The front of a 7.5 kV supply's case, 400 a year, holds its connectors, admits fan-drawn air at 5 to 40 °C, meets IP20 and bonds to its metal neighbours (0.1 ohm). It fits between walls 501 mm apart and floor and cover faces at heights 2 and 131 mm above the case's underside, whose M3 screws stand centred at 44.5 mm pitch: 11 along floor and cover, 11.5 mm behind the front, and three a wall, 8.5 behind. Seen from outside, in mm right of centre/height, it carries M16 sockets at -157/105 and 113/105; M6 earth studs (23 mm proud, 100 N sideways) at -138/105, 132/105 and 4/37; 12.5 mm fuse holders at -71.5/100.5, -53.5/87.5, -35.5/100.5 and 178.5/17.5; fuse-cap screws at -53.5±23.5/94±21; headers of 52.6×19.6 at -50/39 (screws ±31.5/+10), 16.6×11.6 at 205/18 (±13.5/+4.5) and 39.5×25 at 219.5/51.1; nine-pole D-subs at 169/116 and 224/116 (jack posts ±12.5); and switch keys, 19.3×2, at 196.5/114.5.

Many openings in one thin wall that must also conduct at its edges suit bare 5052-H32 aluminium, 1.5 mm thick, turret-punched and folded on a press brake. At 400 a year dedicated dies would not pay.

Four flanges, 18 mm deep, turn inward. Their 28 holes of 4.2 mm take M3 clinch nuts, so the neighbours' screws pull bare metal onto bare metal. The corner notches reach 1 mm past the bend lines, which keeps the folds from tearing the web.

Socket and fuse-holder holes have a flat 0.8 mm deep, which stops the barrel turning while its nut is tightened. The earth studs' 8.7 mm holes take M6 clinch nuts. A 100 N side push takes the sheet there to an estimated 0.85 of yield, still to be tested.

Air enters through 206 slots of 14.5 x 2 mm, too narrow for a finger. Rows are at least 2 mm apart, more than the sheet's thickness. Both large slot fields leave their upper right corner free for a socket and an earth stud.

The model, in build123d:

```python
"""Connector panel, lying face up: its outer face is at z = 0, x runs right from the centre and y is the height above the case's underside.

The places among the constants are (y, z) in the case: there y runs left from the centre, seen from outside, and z is the height.
Only FRONT_SLOTS are (x, y) as modelled.
"""

from math import radians, tan
from build123d import *

def row(count, pitch):
    return [(i - (count - 1) / 2) * pitch for i in range(count)]


def around(centres, offsets):
    return [(a + u, b + v) for a, b in centres for u, v in offsets]


W = 504
H = 133
MID = H / 2
LID_T, T, BEND_R = 2, 1.5, 1.5
BEND = T + BEND_R
WALL_H = H - 2 * LID_T
PANEL_FLANGE = 18
PANEL_W = W - 2 * T
CORNER_RELIEF = 1
SCREW_PITCH, SCREW_EDGE = 44.5, 8.5
FRONT_EDGE = 11.5
NUT_HOLE = 4.2
SLOT_L, SLOT_W, SLOT_PITCH, ROW_PITCH, ROWS = 14.5, 2, 23.2, 4, 23
VENT_TOP = 109
COLUMN_OFFSET, COLUMN_PITCH, COLUMN_SLOTS = 48, 6, 11
VENTS = (184, -86)
HV_SOCKETS, HV_HOLE = [(y - 27, 105) for y in VENTS], 16.2
EARTH_STUDS, EARTH_HOLE = [(y - 46, 105) for y in VENTS] + [(-4, 37)], 8.7  # for an M6 clinch nut
CAP_AT = (53.5, 94)
CAP_SCREWS = [(u, v) for u in (-23.5, 23.5) for v in (-21, 21)]
LINE_FUSES = [(CAP_AT[0] + y, CAP_AT[1] + 6.5 * (-1) ** i) for i, y in enumerate(row(3, -18))]  # staggered for a socket spanner
AUX_FUSE, FUSE_HOLE = (-178.5, 17.5), 12.8
MAINS_AT = (50, 39)
MAINS_CUT = (53, 20)
MAINS_SCREW = (31.5, 10)
AUX_AT = (-205, 18)
AUX_CUT = (17, 12)
AUX_SCREW = (13.5, 4.5)
SIGNAL_Y = -219.5
SIGNAL_SIZE = (39.5, 25)
BUS_Y, BUS_Z, DSUB_OFFSET, JACK_PITCH, JACK_HOLE = -196.5, 116, 27.5, 25, 3.2
DSUBS = [(BUS_Y + s * DSUB_OFFSET, BUS_Z) for s in (1, -1)]
DSUB_CUT = (19, 10.4, 2.5)  # width at the middle, height, corner radius
DIP_AT = (BUS_Y, BUS_Z - 1.5)
DIP_CUT = (21.5, 6.5)
FLAT = 0.8  # keeps a socket or fuse holder from turning in its hole
PORT_Z = 27
TUBE_D = 10
PLATE_T = 15
PLATE_Z = PORT_Z - TUBE_D / 2
DECK = PLATE_Z + PLATE_T  # top of the cold plate, and underside of the large boards
BOARD_T = 1.6


def facing(places):
    """Places (y, z) as seen from outside the connector panel."""
    return [(-y, z) for y, z in places]


def vent_field(middle, columns, keep=lambda u, z: True):
    """Middles of staggered slots."""
    slots = [(u, VENT_TOP - r * ROW_PITCH) for r in range(ROWS) for u in row(columns - r % 2, SLOT_PITCH)]
    return [(middle + u, z) for u, z in slots if keep(u, z)]


END_ROW = row(11, SCREW_PITCH)
SIDE_ROW = row(3, SCREW_PITCH)
FRONT_SLOTS = [p for y in VENTS for p in vent_field(-y, 5, lambda u, z: u <= 0 or z <= VENT_TOP - 6 * ROW_PITCH)]
FRONT_SLOTS += [(s * COLUMN_OFFSET - CAP_AT[0], VENT_TOP - i * COLUMN_PITCH) for s in (-1, 1) for i in range(COLUMN_SLOTS)]
HEADER_SCREWS = [(y + s * u, z + v) for (y, z), (u, v) in ((MAINS_AT, MAINS_SCREW), (AUX_AT, AUX_SCREW)) for s in (-1, 1)]
FACE_NUTS = around([CAP_AT], CAP_SCREWS) + HEADER_SCREWS
JACKS = around(DSUBS, [(u, 0) for u in row(2, JACK_PITCH)])
SIGNAL_AT = (SIGNAL_Y, DECK + BOARD_T + SIGNAL_SIZE[1] / 2)
FRONT_HOLES = {EARTH_HOLE: EARTH_STUDS, NUT_HOLE: FACE_NUTS, JACK_HOLE: JACKS}
FLATTED_HOLES = {HV_HOLE: HV_SOCKETS, FUSE_HOLE: LINE_FUSES + [AUX_FUSE]}
FRONT_WINDOWS = {MAINS_AT: MAINS_CUT, AUX_AT: AUX_CUT, DIP_AT: DIP_CUT, SIGNAL_AT: (SIGNAL_SIZE[0] + 1, SIGNAL_SIZE[1] + 1)}


def flange(edge, length, width, holes, inset):
    """A flange turned inward along y = edge, with holes for clinch nuts."""
    with BuildPart() as part:
        with BuildSketch(Plane.YZ):
            with Locations((edge - BEND, -BEND)):
                Circle(BEND)
                Circle(BEND_R, mode=Mode.SUBTRACT)
                Rectangle(BEND, BEND, align=Align.MIN, mode=Mode.INTERSECT)
            with Locations((edge, -BEND)):
                Rectangle(T, width - BEND, align=Align.MAX)
        extrude(amount=length / 2, both=True)
        with BuildSketch(Plane.XZ.offset(-edge)):
            with Locations([(x, -inset) for x in holes]):
                Circle(NUT_HOLE / 2)
        extrude(amount=T, mode=Mode.SUBTRACT)
    return part.part


def panel(openings, inset):
    """A shallow tray whose flanges lie inside walls, cover and floor."""
    notch = 2 * (BEND + CORNER_RELIEF)
    long = flange(WALL_H / 2, PANEL_W - notch, PANEL_FLANGE, END_ROW, inset)
    short = flange(PANEL_W / 2, WALL_H - notch, PANEL_FLANGE, SIDE_ROW, SCREW_EDGE)
    with BuildPart() as part:
        with BuildSketch():
            with Locations((0, MID)):
                Rectangle(PANEL_W - 2 * BEND, WALL_H - 2 * BEND)
                with GridLocations(PANEL_W, WALL_H, 2, 2):
                    Rectangle(notch, notch, mode=Mode.SUBTRACT)
            add(openings, mode=Mode.SUBTRACT)
        extrude(amount=-T)
        with Locations((0, MID)), PolarLocations(0, 2):
            add(long)
            add(short, rotation=(0, 0, 90))
    return part.part


def d_shape(width, height, radius):
    """Outline of a D-sub shell, IEC 60807-3: the flanks lean 10 degrees."""
    with BuildSketch() as sketch:
        Polygon(*d_corners(width, height), align=None)
        fillet(sketch.vertices(), radius)
    return sketch.sketch


def d_corners(width, height):
    lean = height / 2 * tan(radians(10))
    return [(u * (width / 2 + v * lean), v * height / 2) for u, v in ((1, -1), (1, 1), (-1, 1), (-1, -1))]


def flatted(d):
    with BuildSketch() as sketch:
        Circle(d / 2)
        with Locations((0, d / 2)):
            Rectangle(d, 2 * FLAT, mode=Mode.SUBTRACT)
    return sketch.sketch


shapes = [(d_shape(*DSUB_CUT), DSUBS)] + [(flatted(d), places) for d, places in FLATTED_HOLES.items()]
with BuildSketch() as openings:
    with Locations(FRONT_SLOTS):
        SlotOverall(SLOT_L, SLOT_W)
    for d, places in FRONT_HOLES.items():
        with Locations(facing(places)):
            Circle(d / 2)
    for at, size in FRONT_WINDOWS.items():
        with Locations(facing([at])):
            Rectangle(*size)
    for shape, places in shapes:
        with Locations(facing(places)):
            add(shape)

result = panel(openings.sketch, FRONT_EDGE)
```
